Upright wall in a robot's liquid cabinet: tank in front, plumbing behind. 20 a year. Datum: x from the cabinet's middle, z from the ground.

- Two posts, axes at x = ±308.5, take M4 at z = 525 and 805.
- Tank straps, M4 from the front: x = −204.2 and 88.2, z = 556.2 and 816.2.
- M4 from behind, as (x, z): pump (−60 and 0, 572 and 648); relief valve (46 and 94, 600); flow meter (161 and 209, 600); manifold (24 and 96, 708); valve bracket (−97, 555 and 645); tank valve (−40, 896 and 944).
- Screws must go in from one side only.
- A hard stop down a ramp pulls the straps forward with 49 N in all; the tank's weight rests elsewhere.
- Room: 647 mm wide, up to z = 964.
- Disinfectant may drip on it.

All fixings lie in one plane, so a flat laser-cut sheet does the work: 5052-H32, 3.04 mm thick. Eighteen 5.4 mm holes take M4 self-clinching nuts, each pressed in on the side away from its screw, so no one has to hold a nut behind the tank.

The plate is 641 mm wide, 3 mm clear of the cabinet at each side, and runs from z = 500 to 830. Only the tank valve sits higher, so a 90 mm wide tongue rises to z = 954 for it. Four 4.5 mm holes meet the posts.

Two windows, 56 × 250 mm, stand near the ends. They leave 80 mm of height there, the weakest section. The post nearer the tank takes 49 × 367/617 = 29 N of the strap load, and 29 N × 86 mm over 80 × 3.04²/6 mm³ gives about 20 MPa, far below the sheet's yield.

The part in CadQuery (millimetres):

```python
"""Pump plate."""

import cadquery as cq

STRAP_T = 1.21
SKIN_T = 1.52
SHEET_T = 3.04
CLEAR = {3: 3.4, 4: 4.5, 5: 5.5, 6: 6.6, 8: 9}  # clearance holes, ISO 273
CLINCH_D = 5.4  # hole for an M4 self-clinching nut
WIDTH = 650
HALF_X = WIDTH / 2
INNER_X = HALF_X - SKIN_T
FLOOR_Z = 400
FLOOR_TOP = FLOOR_Z + SHEET_T
POST = 30
POST_X = INNER_X - POST / 2
DRIP_T = 3.2
TANK = (262, 180, 520)
TANK_X = -58
TANK_GROOVE = (5, 36)
STRAP_Z = (150, 410)
STRAP_EAR = 30
PUMP_PLATE_Z, PUMP_PLATE_H = 500, 330
PUMP_PLATE_Y = POST / 2
TANK_Z = FLOOR_TOP + DRIP_T
MANIFOLD_AT = (60, 720)
MANIFOLD_PITCH = 72
VALVE_WEB_X, VALVE_BRACKET, VALVE_BRACKET_Z = -115, (104, 28, 120), 600  # face, foot and height
PUMP_AT, RELIEF_AT, METER_AT = (-30, 610), (70, 600), (185, 600)
TANK_VALVE_AT, TONGUE = (-40, 920), (90, 34)  # above the full level of 883; the pump plate's tongue: width, and height over the valve


def across(y):
    """The upright plane at y, with the robot's x and z; its normal is -y."""
    return cq.Workplane("XZ", origin=(0, y, 0))


def among(places, inner):
    return [(a[0] + b[0], a[1] + b[1]) for a in places for b in inner]


def grid(dx, dy):
    return [(i * dx / 2, j * dy / 2) for i in (-1, 1) for j in (-1, 1)]


def rounded(size, r, places):
    return across(PUMP_PLATE_Y).pushPoints(places).rect(*size).extrude(-SHEET_T).edges("|Y").fillet(r)


def drill(places, d):
    return across(PUMP_PLATE_Y).pushPoints(places).circle(d / 2).extrude(-SHEET_T)


# screw places as (x, z) on the plate
PUMP_PLATE_SCREWS = [(s * POST_X, PUMP_PLATE_Z + z) for s in (-1, 1) for z in (25, PUMP_PLATE_H - 25)]
STRAP_X = TANK[0] / 2 - TANK_GROOVE[0] + STRAP_T
STRAPS = [(TANK_X, TANK_Z + z) for z in STRAP_Z]
STRAP_SCREWS = [(s * (STRAP_X + STRAP_EAR - 11), 0) for s in (-1, 1)]
VALVE_BRACKET_SCREWS = [(VALVE_WEB_X + VALVE_BRACKET[1] - 10, VALVE_BRACKET_Z + s * (VALVE_BRACKET[2] / 2 - 15)) for s in (-1, 1)]
PUMP_SCREWS = grid(60, 76)
CLIP_SCREWS = [(s * 24, 0) for s in (-1, 1)]
TANK_VALVE_SCREWS = [(0, s * 24) for s in (-1, 1)]  # the tank valve stands upright
MANIFOLD_SCREWS = [(s * MANIFOLD_PITCH / 2, -12) for s in (-1, 1)]
CLINCHED = (
    among(STRAPS, STRAP_SCREWS)
    + among([PUMP_AT], PUMP_SCREWS)
    + among([RELIEF_AT, METER_AT], CLIP_SCREWS)
    + among([TANK_VALVE_AT], TANK_VALVE_SCREWS)
    + among([MANIFOLD_AT], MANIFOLD_SCREWS)
    + VALVE_BRACKET_SCREWS
)

middle = PUMP_PLATE_Z + PUMP_PLATE_H / 2
top = PUMP_PLATE_Z + PUMP_PLATE_H
plate = (
    rounded((2 * INNER_X - 6, PUMP_PLATE_H), 6, [(0, middle)])
    .union(rounded((TONGUE[0], 2 * (TANK_VALVE_AT[1] + TONGUE[1] - top)), 6, [(TANK_VALVE_AT[0], top)]))
    .cut(rounded((56, PUMP_PLATE_H - 80), 12, [(-250, middle)]))
    .cut(rounded((56, PUMP_PLATE_H - 80), 12, [(250, middle)]))
    .cut(drill(PUMP_PLATE_SCREWS, CLEAR[4]))
    .cut(drill(CLINCHED, CLINCH_D))
)

result = plate
```
